- Ring-shaped piston that pushes a toothed lock ring forward to lock a lathe turret, and draws it back 5 mm. 200 a year.
- Datum: its joint with the lock ring, in the locked position; sizes in mm, rearward.
- Lock ring: a 135 recess, 2 deep, with sixteen M5 screws on a 118 circle.
- Front gland: made for a 135 neck, with seal and guide band, ending at 31.
- Cylinder: bore 150, from 31 to 71. Oil grooves open in it up to 38 and from 64.5.
- Through the middle runs a shaft, 100 across up to 41, then 90. It turns while the piston is drawn back.
- Oil: 49 bar on either side. Each stroke takes 0.1 s.
- When locked, the ring's teeth alone must centre ring and piston.

The oil sets the diameters. Between 150 and 90 mm it clamps with 11,310 mm² × 4.9 N/mm² = 55.4 kN. Between 150 and 135 it releases with 3,358 × 4.9 = 16.5 kN. The piston is turned from 42CrMo4, with neck, head, bore and grooves in one chucking, so the seals run true to each other. The neck is ground.

The teeth must do the centring, so the piston floats. It has at least 0.2 a side to every metal wall, and a guide band in the head, with the one in the gland, carries it.

The head is 24 long. Seal and band sit at 45 and 54, and even after 5 of travel neither crosses an oil groove that could cut it.

The bore is 101 over the thick part of the shaft and 90.4 behind it, where a groove holds a glide seal. The neck's wall is 17, and the M5 threads lie in its middle.

CAD program (CadQuery, mm):

```python
"""Lock piston."""

import cadquery as cq

FIT = 0.03
RELIEF = (0.6, 2.5)  # grinding reliefs: depth, width
TOOL_R = 0.5
PITCH = {3: 0.5, 4: 0.7, 5: 0.8, 6: 1, 8: 1.25, 10: 1.5, 12: 1.75}
GROOVE_DEEP = 3
GROOVE_WIDE = 4.8
TOOTH_ROOT = 2.5
MESH_Y = 138.5
LOCK_T = 20
LOCK_RECESS = 2
LOCK_Y = MESH_Y + TOOTH_ROOT
PISTON_Y = LOCK_Y + LOCK_T - LOCK_RECESS
BORE_D = 150
PISTON_NECK = 135
JOURNAL_D = 90
BARREL_D = 100
PISTON_STEP_Y = 204
BAND_W, BAND_T, BAND_PLAY, PISTON_PLAY = 6, 1.5, 0.16, 0.4  # the piston floats in two PTFE guide bands while the teeth centre it, and touches no metal
BAND_GROOVE = (BAND_T + BAND_PLAY / 2, BAND_W + 0.2)
HEAD_BAND_Y = 213
GLIDE_GROOVE, GLIDE_PLAY = (5.5, 4.2), 0.4  # rotary glide seals: the standing groove's depth and width, and its bore over the hardened land
PISTON_HEAD_Y = 196
PISTON_END_Y = 220
PISTON_PCD = 118
OUTER_SEAL_Y = 204
INNER_SEAL_Y = 212
PISTON_TAP = (5, 11)
PISTON_BOLTS = (PISTON_PCD, 16, 0)


def seal_groove(d, z, way, deep=GROOVE_DEEP, wide=GROOVE_WIDE):
    """An O-ring's groove in a bore (way 1) or on a shaft (-1)."""
    floor, mouth = d + 2 * way * deep, d - way
    return (
        cq.Workplane("XY", origin=(0, 0, z - wide / 2))
        .circle(max(floor, mouth) / 2)
        .circle(min(floor, mouth) / 2)
        .extrude(wide)
    )


def relief(d, shoulder, side):
    """Lets the grinding wheel run out on one side of a shoulder, with round corners, on a shaft."""
    groove = seal_groove(d, shoulder + side * RELIEF[1] / 2, -1, *RELIEF)
    return groove.edges(cq.selectors.RadiusNthSelector(0)).fillet(TOOL_R)


def tap(pcd, count, start, d, depth):
    """Tapped holes on a bolt circle in the front face, each ending in the drill's point."""
    core, bottom = round(d - PITCH[d] + 0.01, 1), depth + 3 * PITCH[d]
    tool = (
        cq.Workplane("XZ")
        .polyline([
            (0, 0),
            (d / 2, 0),
            (d / 2, depth),
            (core / 2, depth),
            (core / 2, bottom),
            (0, bottom + 0.3 * core),
        ])
        .close()
        .revolve(360, (0, 0, 0), (0, 1, 0))
        .val()
    )
    return (
        cq.Workplane("XY")
        .polarArray(pcd / 2, start, 360, count)
        .eachpoint(lambda place: tool.moved(place))
    )


head, step, end = PISTON_HEAD_Y - PISTON_Y, PISTON_STEP_Y - PISTON_Y, PISTON_END_Y - PISTON_Y
neck, rim, hole = PISTON_NECK - FIT, BORE_D - PISTON_PLAY, JOURNAL_D + GLIDE_PLAY
inner = cq.selectors.RadiusNthSelector(0)

crown = (
    cq.Workplane("XY", origin=(0, 0, head))
    .circle(rim / 2)
    .extrude(end - head)
    .faces("<Z").edges().chamfer(0.5)
    .faces(">Z").edges().chamfer(1)
)
piston = (
    cq.Workplane("XY")
    .circle(neck / 2)
    .extrude(end)
    .faces("<Z").edges().chamfer(0.8)
    .union(crown)
    .cut(cq.Workplane("XY").circle(hole / 2).extrude(end))
    .cut(cq.Workplane("XY").circle((BARREL_D + 1) / 2).extrude(step))
    .faces("<Z").edges(inner).chamfer(0.5)
    .faces(">Z").edges(inner).chamfer(0.5)
    .edges(inner).edges("<Z").chamfer(1)
)

piston = (
    piston
    .cut(seal_groove(BORE_D, OUTER_SEAL_Y - PISTON_Y, -1))
    .cut(seal_groove(BORE_D, HEAD_BAND_Y - PISTON_Y, -1, *BAND_GROOVE))
    .cut(seal_groove(JOURNAL_D, INNER_SEAL_Y - PISTON_Y, 1, *GLIDE_GROOVE))
    .cut(relief(PISTON_NECK, head, -1))
    .cut(tap(*PISTON_BOLTS, *PISTON_TAP))
)

result = piston
```
